The cup carries a mower's blade motor through an 88 mm opening in the floor of the dry body, and keeps wet grass away from it. Heights are above the ground at a cut of 45 mm, on the motor's axis. The motor is 52 mm across and 52 high; its face lies at 81, with a 20 mm pilot 2 mm deep and four M4 threads on a 16 mm radius, for M4 × 16 screws from below with an O-ring under each head. Its 10 mm shaft points down, through a 10 × 19 × 7 shaft seal, to a hub whose top is at 69. A bellows and a blade guard meet the underside at 70, on four 2.9 mm screws at a radius of 30.5. Two cross pins of 4.96 mm, at 158 and 178, join the cup to links that begin at x ±39.2; play must stay below 0.05 mm. A root may push the guard back with 89 N at a height of 50. Expect hosing from below, and 30,000 cups a year.

Water must find no way past the shaft or the screws. I raise the middle of the floor by 8 mm, which makes room for the seal beneath the motor. Its seat is 18.94 mm across. Below it a 1.5 mm ledge with a 12 mm bore shields the lips, and above it the motor's pilot shuts it in. One core forms seat and pilot bore, so they stay in line. An O-ring groove round the screws backs this up.

PP-GF30 is moulded with a 2.5 mm wall and a 3 mm floor. The sprue sits in the middle, which keeps weld lines out of the seal's seat, and is drilled away afterwards.

Two ears rise from a flange at the rim. At the lower pin each bends with 89 × 108 / 20 × 20 / 2 = 4.8 N m, or about 19 MPa. Their eyes are reamed to 5.00 mm.

The part in FreeCAD (millimetres):

```python
"""Motor cup."""

import math
import FreeCAD as App
import Part
from FreeCAD import Vector


def polar(radius, angle):
    return radius * math.cos(math.radians(angle)), radius * math.sin(math.radians(angle))


def ring_of(radius, count, first=0):
    return [polar(radius, first + 360 * k / count) for k in range(count)]


WALL = 3  # floor and flange
THIN = 2.5  # side wall and the seal's collar
DRAFT = math.tan(math.radians(1))
PIN_DRAFT = math.tan(math.radians(0.6))  # bosses, ribs and bores
SMALL_BOSS_D = 6
SMALL_PILOT_D = 2.3
LINK_Z = (158, 178)
LINK_BORE = 5
LINK_LEAD = 0.5
EAR_X = (34.5, 38.9)
EAR_TOP = 185
CUP_Z, CUP_RIM, CUP_R, GUARD_SCREWS = 70, 138, 35.5, ring_of(30.5, 4)
BLADE_MOTOR_PILOT = 20
BLADE_MOTOR_SCREWS = ring_of(16, 4, 45)
SPINDLE_SEAL_D = 19
SPINDLE_SEAL_W = 7
SHIELD_BORE, SHIELD_T = 12, 1.5  # the ledge under the seal, which keeps grass and jets off its lip
MOTOR_SEAT_D, MOTOR_SEAT_RISE, MOTOR_BOSS_D = 50, 8, 9  # the middle of the cup's floor is raised over the seal
BLADE_MOTOR_Z = CUP_Z + MOTOR_SEAT_RISE + WALL
MOTOR_GROOVE = (20.65, 22.85, 1.15)


def oblong(x0, x1, y0, y1, z, radius=0):
    return [(x0, y0, z, radius), (x1, y0, z, radius), (x1, y1, z, radius), (x0, y1, z, radius)]


def outline(corners):
    """A closed outline through corners (x, y, z, radius)."""
    points = [Vector(*c[:3]) for c in corners]
    radii = [c[3] if len(c) > 3 else 0 for c in corners]
    turns = []
    for k, (point, radius) in enumerate(zip(points, radii)):
        come = (point - points[k - 1]).normalize()
        go = (points[(k + 1) % len(points)] - point).normalize()
        if radius:
            bend = come.getAngle(go)
            run = radius * math.tan(bend / 2)
            middle = point + (go - come).normalize() * (radius / math.cos(bend / 2) - radius)
            turns.append((point - come * run, middle, point + go * run, radius))
        else:
            turns.append((point, point, point, 0))
    edges = []
    for (start, middle, end, radius), following in zip(turns, turns[1:] + turns[:1]):
        if radius:
            edges.append(Part.Arc(start, middle, end).toShape())
        edges.append(Part.LineSegment(end, following[0]).toShape())
    return Part.Wire(edges)


def drafted(x0, x1, y0, y1, root, tip):
    """A block that narrows from root to tip."""
    inset = PIN_DRAFT * abs(tip - root)
    return Part.makeLoft([outline(oblong(x0, x1, y0, y1, root)),
                          outline(oblong(x0 + inset, x1 - inset, y0 + inset, y1 - inset, tip))], True, True)


def turned(profile):
    """The closed profile (radius, height), revolved about the z axis. A third number rounds the corner."""
    section = Part.Face(outline([(r, 0, z, *rounding) for r, z, *rounding in profile]))
    return section.revolve(Vector(0, 0, 0), Vector(0, 0, 1), 360)


def rod(x, y, *levels):
    """A round through levels (height, diameter)."""
    profile = [(0, levels[0][0]), *[(d / 2, z) for z, d in levels], (0, levels[-1][0])]
    return turned(profile).translated(Vector(x, y, 0))


def hole(x, y, z0, z1, d):
    return Part.makeCylinder(d / 2, z1 - z0, Vector(x, y, z0))


def boss(x, y, tip, root, d):
    """A round that has d at its tip and grows toward its root."""
    return rod(x, y, (tip, d), (root, d + 2 * PIN_DRAFT * abs(root - tip)))


def pilot(x, y, mouth, end, d):
    """A cored hole with a lead-in, d at its mouth."""
    way = math.copysign(1, end - mouth)
    return rod(x, y, (mouth - way * 0.2, d + 1.2), (mouth + way * 0.4, d), (end, d - 2 * PIN_DRAFT * abs(end - mouth)))


def rib(x, y, root, tip, thick):
    """A drafted radial rib that ends at x, y and starts halfway there, of that thickness at its root."""
    reach = math.hypot(x, y)
    block = drafted(reach / 2, reach, -thick / 2, thick / 2, root, tip)
    return block.rotated(Vector(0, 0, 0), Vector(0, 0, 1), math.degrees(math.atan2(y, x)))


def pair(solid):
    """A feature and its twin on the other side."""
    return [solid, solid.mirror(Vector(0, 0, 0), Vector(1, 0, 0))]


def upright(y, root, tip, foot, across=EAR_X, radius=7):
    """A drafted plate that carries link pins."""
    side = [(20, y - foot, root), (20, y - radius, tip, radius - 0.5), (20, y + radius, tip, radius - 0.5), (20, y + foot, root)]
    plate = Part.Face(outline(side)).extrude(Vector(25, 0, 0))
    return plate.common(drafted(*across, y - 30, y + 30, root, tip + 1))


def eyes(y, z, outer):
    """The reamed eyes of one pin, with a lead-in at both outer faces."""
    mouth = LINK_BORE + 2 * LINK_LEAD
    pin = rod(0, 0, (-outer - 1, mouth + 2), (LINK_LEAD - outer, LINK_BORE), (outer - LINK_LEAD, LINK_BORE), (outer + 1, mouth + 2))
    return pin.rotated(Vector(0, 0, 0), Vector(0, 1, 0), 90).translated(Vector(0, y, z))


def ear_face(z, root):
    """How far out the outer face of an upright lies at that height."""
    return EAR_X[1] - PIN_DRAFT * (z - root)


def cup_room(depth=THIN):
    return rod(0, 0, (CUP_Z + depth * WALL / THIN, 2 * (CUP_R - depth)), (CUP_RIM + bool(depth), 2 * (CUP_R + 1.2 - depth)))


def motor_seat():
    """The raised middle of the cup's floor. The motor stands on it, and the collar of the spindle's seal hangs under it."""
    collar, outer, floor, ceiling, lean = SPINDLE_SEAL_D / 2 + THIN, MOTOR_SEAT_D / 2, CUP_Z + WALL, CUP_Z + MOTOR_SEAT_RISE, DRAFT * MOTOR_SEAT_RISE
    seat = turned([(0, CUP_Z), (collar, CUP_Z), (collar + lean, ceiling, THIN / 2), (outer - THIN, ceiling, THIN / 2),
                   (outer - THIN + lean, CUP_Z), (outer + 2, CUP_Z), (outer + 2, floor),
                   (outer + lean, floor, THIN / 2), (outer, BLADE_MOTOR_Z), (0, BLADE_MOTOR_Z)])
    seat = seat.fuse([boss(x, y, CUP_Z, ceiling + 1, MOTOR_BOSS_D) for x, y in BLADE_MOTOR_SCREWS]).removeSplitter()
    seat = seat.fuse([rib(x, y, ceiling + 1, CUP_Z, MOTOR_BOSS_D - 2) for x, y in BLADE_MOTOR_SCREWS])  # they join the screws' bosses to the collar
    return seat.removeSplitter()


def spindle_bore():
    """Seats of the 10 x 19 x 7 seal and of the motor's pilot, which shuts the seal in. One core forms both."""
    ledge, grip, pilot_d = CUP_Z + SHIELD_T, SPINDLE_SEAL_D - 0.06, BLADE_MOTOR_PILOT + 0.1
    back = ledge + SPINDLE_SEAL_W
    return rod(0, 0, (ledge, grip), (back - 1, grip), (back + 0.4, pilot_d), (BLADE_MOTOR_Z - 0.4, pilot_d), (BLADE_MOTOR_Z + 0.1, pilot_d + 1))


def cup_moulding():
    flange = Part.Face(outline(oblong(-EAR_X[1] - 0.3, EAR_X[1] + 0.3, -13, 13, CUP_RIM - WALL, 2))).extrude(Vector(0, 0, WALL))
    cup = cup_room(0).fuse(flange).removeSplitter()
    cup = cup.cut([cup_room(), hole(0, 0, CUP_Z - 1, BLADE_MOTOR_Z, MOTOR_SEAT_D)])
    cup = cup.fuse(motor_seat()).removeSplitter()
    cup = cup.fuse(pair(upright(0, CUP_RIM, EAR_TOP, 12))).removeSplitter()
    cup = cup.fuse([boss(x, y, CUP_Z + 11, CUP_Z + 1, SMALL_BOSS_D + 0.5) for x, y in GUARD_SCREWS]).removeSplitter()
    groove_floor, groove_top = BLADE_MOTOR_Z - MOTOR_GROOVE[2], BLADE_MOTOR_Z + 1
    groove = turned([(MOTOR_GROOVE[0], groove_floor), (MOTOR_GROOVE[1], groove_floor), (MOTOR_GROOVE[1], groove_top), (MOTOR_GROOVE[0], groove_top)])
    return cup.cut([spindle_bore(),
                    *[rod(x, y, (CUP_Z - 1, 4.5), (CUP_Z + WALL / 2, 4.5), (BLADE_MOTOR_Z, 4.7)) for x, y in BLADE_MOTOR_SCREWS],
                    *[pilot(x, y, CUP_Z, CUP_Z + 9, SMALL_PILOT_D) for x, y in GUARD_SCREWS],
                    groove]).removeSplitter()


cup = cup_moulding()
cup = cup.cut([*[eyes(0, z, ear_face(z, CUP_RIM)) for z in LINK_Z], hole(0, 0, CUP_Z - 1, BLADE_MOTOR_Z, SHIELD_BORE)])

result = cup.removeSplitter()
Part.show(result)
```
